A welded, natural polypropylene filter capsule needs a green edge that identifies it, gives gloved fingers a hold for 100 N·mm of twist, covers the weld flash and stiffens the rim. From z = 0 at the membrane, the capsule is 28.6 mm across up to z = 1.8, then steps in to 26.8 mm up to z = 2.4, where its front face rises inward at 3°; its back face at z = -2.3 has a rebate outside 24.6 mm, 0.9 mm deep, that slopes up to z = -0.5 at the rim. The capsule is hollow inside 21.2 mm and must not be pressed there, the finished filter goes into a 35 mm blister pocket and is wiped with 70% ethanol, and the yearly need is 5 million.

Green polypropylene, injected round the capsule, fuses to it and fills the step with the flash, which a separate snapped-on ring would not do.

The section is a C that grips both faces. In front it reaches in to 21.6 mm, so the mould closes on the 0.2 mm of solid plastic outside the hollow. It stands 1 mm above the face there, with a 0.8 mm radius on the lip. Behind, it fills the rebate flush and slopes up at 30°, roughly parallel to the capsule, which keeps that wall at 0.8 to 1 mm.

The outside is 30.8 mm, about 1.1 mm of wall beside the capsule and well inside the pocket. The grip is 4.2 mm high, and 100 N·mm takes 3.2 N at each of two fingers. The parting line runs round the middle of the wall with a 0.1 mm step, and the wall has 1° of draft either way. The outer edges are rounded to 0.5 mm.

The part in FreeCAD (millimetres):

```python
"""Ring. The capsule's front is its inlet half and its back is its outlet half."""

import math

import FreeCAD as App
import Part
from FreeCAD import Vector

LEDGE_H = 0.2  # the capsule's inlet half lands on a ledge of its outlet half at this height
INLET_WALL, OUTLET_WALL = 1.9, 2.1
FACE_SLOPE = 3  # the capsule's front face rises inward at this angle
DRAFT = 1
SMALL_R = 0.3
CAPSULE_D, SKIRT_H, SKIRT_BORE_D = 28.6, 1.8, 26.1
SHEAR = 0.3  # a side: the inlet half's spigot is this much larger than the bore of the outlet half's skirt, and melts into it
INLET_RIB_H = 0.3
HEADROOM = 0.1  # inside the capsule, below the inlet's ribs
OUTLET_RIB_H = 0.2
RING_D, WINDOW_D = 30.8, 21.6
RING_PROUD = 1  # above the inlet's face
RING_EDGE_R, RING_LIP_R = 0.5, 0.8
SEAM_STEP = 0.1  # the parting line round the wall
BACK_SLOPE, BACK_FLAT_D = 30, 25.4  # the ring's back runs down to the outlet's face
REBATE_D, REBATE_H = 24.6, 0.9  # and lies flush in this step of the outlet half


def lean(length, angle=DRAFT):
    """How far a drafted face leans over this length."""
    return length * math.tan(math.radians(angle))


CEILING_Z = LEDGE_H + HEADROOM + INLET_RIB_H
INLET_FACE_Z = CEILING_Z + INLET_WALL  # at the window's edge
OUTLET_FACE_Z = -OUTLET_RIB_H - OUTLET_WALL
RING_TOP_Z = INLET_FACE_Z + RING_PROUD
RING_BACK_Z = OUTLET_FACE_Z + lean((RING_D - BACK_FLAT_D) / 2, BACK_SLOPE)
SEAM_Z = (RING_TOP_Z + RING_BACK_Z) / 2
SPIGOT_R = SKIRT_BORE_D / 2 + SHEAR  # at the level of the ledge
RIM_Z = INLET_FACE_Z - lean(SPIGOT_R - WINDOW_D / 2, FACE_SLOPE)
RIM_R = SPIGOT_R + lean(RIM_Z - LEDGE_H)
REBATE_ROOT = (REBATE_D / 2 + lean(REBATE_H), OUTLET_FACE_Z + REBATE_H)
HEEL_Z = REBATE_ROOT[1] + lean((CAPSULE_D - BACK_FLAT_D) / 2, BACK_SLOPE)
HEEL = (CAPSULE_D / 2 - lean(SKIRT_H - HEEL_Z), HEEL_Z)


def half_section(corners):
    """The face on XZ through corners (r, z, fillet radius)."""
    points = [Vector(r, 0, z) for r, z, _ in corners]
    arcs = []
    for i, (_, _, radius) in enumerate(corners):
        p = points[i]
        if not radius:
            arcs.append((p, p, p))
            continue
        u = (points[i - 1] - p).normalize()
        v = (points[(i + 1) % len(points)] - p).normalize()
        half = u.getAngle(v) / 2
        reach = radius / math.tan(half)
        middle = p + (u + v).normalize() * (radius / math.sin(half) - radius)
        arcs.append((p + u * reach, middle, p + v * reach))

    edges = []
    for i, (start, middle, end) in enumerate(arcs):
        if corners[i][2]:
            edges.append(Part.Arc(start, middle, end).toShape())
        edges.append(Part.LineSegment(end, arcs[(i + 1) % len(arcs)][0]).toShape())
    return Part.Face(Part.Wire(edges))


edge_r = RING_D / 2 - lean(RING_TOP_Z - SEAM_Z)
lip_r = WINDOW_D / 2 + lean(RING_PROUD)
section = half_section([
    (REBATE_D / 2, OUTLET_FACE_Z, 0),
    (BACK_FLAT_D / 2, OUTLET_FACE_Z, 0),
    (edge_r, RING_BACK_Z, RING_EDGE_R),
    (RING_D / 2, SEAM_Z, 0),
    (RING_D / 2 - SEAM_STEP, SEAM_Z, 0),
    (edge_r - SEAM_STEP, RING_TOP_Z, RING_EDGE_R),
    (lip_r, RING_TOP_Z, RING_LIP_R),
    (WINDOW_D / 2, INLET_FACE_Z, 0),
    (RIM_R, RIM_Z, 0),
    (SPIGOT_R + lean(SKIRT_H - LEDGE_H), SKIRT_H, 0),
    (CAPSULE_D / 2, SKIRT_H, 0),
    (*HEEL, SMALL_R),
    (*REBATE_ROOT, SMALL_R),
])
ring = section.revolve(Vector(0, 0, 0), Vector(0, 0, 1), 360)

result = ring
Part.show(result)
```
